Vacuum for a spin coater's chuck comes down a hollow spindle. This fixed part joins the spindle's foot to the pump line and separates out any liquid sucked in. The motor's underside is z = 0.

- Motor: 76 mm across, bore 52 H7, M4 threads on radius 32 at 45°.
- Spindle: 6 mm, turning at 10,000 rpm, ends at z -13.
- Shaft seal: 6 x 16 x 5, from z -5 to 0.
- Catch cup: screws on from below with M33 x 1.5, its rim at z -26. The top 3 mm of the cup is a 33.8 mm bore for a 30 x 2 O-ring.
- Hose fitting: G1/8, 18 mm long, pointing to the rear.

To change the seal, the part comes down with its fitting through an 80 mm round hatch on the spindle axis. It sees 93 kPa of vacuum, photoresist and isopropanol. Annual quantity 300.

The seal has to run true to the spindle, so the 51.97 mm pilot and the 16 H8 seal bore are turned in one chucking. I use 6061, anodised against the liquids.

Vacuum pulls the seal down onto a shoulder, and a circlip groove above keeps it from riding up. Under it a 14 mm chamber opens straight down through the threaded spigot. Liquid leaving the spindle falls into the cup, while air turns off through a 4 mm side passage.

The hatch sets the outside. A 76 mm flange passes with 2 mm all round. The port is cut into a flat 18 mm from the axis, so the fitting ends at 36 mm, inside the hatch's 40 mm radius.

Above the spigot's thread, a 30.7 mm neck holds the cup's O-ring. The gap to the cup is (33.8 - 30.7) / 2 = 1.55 mm, which squeezes the 2 mm cord by 22%.

The part in OpenSCAD (millimetres):

```openscad
// Vacuum block. The fixed cap on the spindle's lower end: a lip seal over a chamber, from which liquid falls into the catch cup while the air leaves at the side.
// Here z = 0 is the catch cup's rim, so the motor's underside lies at z = 26.

$fn = 180;

CLEAR_M4 = 4.5;  // ISO 273 medium
G18 = 9.73;
G18_CORE = 8.8;
HOSE_BORE = 4;
EDGE = 0.5;  // edge break and lead-in
SEAL_LEAD = 1.5;  // length of the lead-in that a seal or O-ring passes
MOTOR_D = 76;
MOTOR_BORE = 52;
MOTOR_SCREW_R = 32;
PILOT_PLAY = 0.03;
PILOT_L = 3;
BLOCK_D = 40;
BLOCK_H = 26;
BLOCK_FLANGE_T = 6;
BLOCK_FLATS = 36;
BLOCK_FLAT_H = 19;
BLOCK_PILOT = MOTOR_BORE - PILOT_PLAY;
SEAL_D = 16;
SEAL_W = 5;
CIRCLIP_GROOVE_D = 16.8;  // DIN 472 16 x 1
CIRCLIP_GROOVE_W = 1.1;
CHAMBER_D = 14;  // open downward, into the catch cup
CHAMBER_H = 14;
THROAT_D = 11;
BLOCK_PORT_Z = 10;
CUP_THREAD = 33;
CUP_SPIGOT_L = 11;
CUP_UNDERCUT = [30.7, 3];
PORT_THREAD_L = 7;
PORT_DRILL_L = 9.5;
PORT_PASSAGE_L = 15;

eps = 0.01;

// The section of a turned piece, from corners [diameter, z].
module half_section(corners) {
    polygon([for (c = corners) [c[0] / 2, c[1]]]);
}

module turned_body() {
    top = BLOCK_H + PILOT_L;
    pilot = BLOCK_PILOT;
    under = BLOCK_H - BLOCK_FLANGE_T;
    neck = CUP_UNDERCUT[0];
    neck_l = CUP_UNDERCUT[1];

    rotate_extrude()
        half_section([
            [CHAMBER_D, -CUP_SPIGOT_L],
            [CUP_THREAD - 4 * EDGE, -CUP_SPIGOT_L],
            [CUP_THREAD, -CUP_SPIGOT_L + 2 * EDGE],
            [CUP_THREAD, -neck_l],
            [neck, -neck_l],
            [neck, 0],
            [BLOCK_D - 2 * EDGE, 0],
            [BLOCK_D, EDGE],
            [BLOCK_D, under],
            [MOTOR_D - 2 * EDGE, under],
            [MOTOR_D, under + EDGE],
            [MOTOR_D, BLOCK_H - EDGE],
            [MOTOR_D - 2 * EDGE, BLOCK_H],
            [pilot, BLOCK_H],
            [pilot, top - EDGE],
            [pilot - 2 * EDGE, top],
            [SEAL_D + 2 * EDGE, top],
            [SEAL_D, top - SEAL_LEAD],
            [SEAL_D, BLOCK_H + CIRCLIP_GROOVE_W],
            [CIRCLIP_GROOVE_D, BLOCK_H + CIRCLIP_GROOVE_W],
            [CIRCLIP_GROOVE_D, BLOCK_H],
            [SEAL_D, BLOCK_H],
            [SEAL_D, BLOCK_H - SEAL_W],
            [THROAT_D, BLOCK_H - SEAL_W],
            [THROAT_D, CHAMBER_H],
            [CHAMBER_D, CHAMBER_H]
        ]);
}

module flats() {
    for (side = [0, 180])
        rotate([0, 0, side])
            translate([-BLOCK_D / 2, BLOCK_FLATS / 2, -eps])
                cube([BLOCK_D, BLOCK_D / 4, BLOCK_FLAT_H + eps]);
}

// The threaded air port, from the back flat into the chamber.
module port() {
    translate([0, BLOCK_FLATS / 2, BLOCK_PORT_Z])
        rotate([90, 0, 0])
            for (bore = [[G18, PORT_THREAD_L], [G18_CORE, PORT_DRILL_L], [HOSE_BORE, PORT_PASSAGE_L]])
                translate([0, 0, -eps])
                    cylinder(d = bore[0], h = bore[1] + eps);
}

module motor_screws() {
    for (a = [45 : 90 : 315])
        rotate([0, 0, a])
            translate([MOTOR_SCREW_R, 0, BLOCK_H - BLOCK_FLANGE_T - 1])
                cylinder(d = CLEAR_M4, h = BLOCK_FLANGE_T + 2);
}

difference() {
    turned_body();
    flats();
    port();
    motor_screws();
}
```
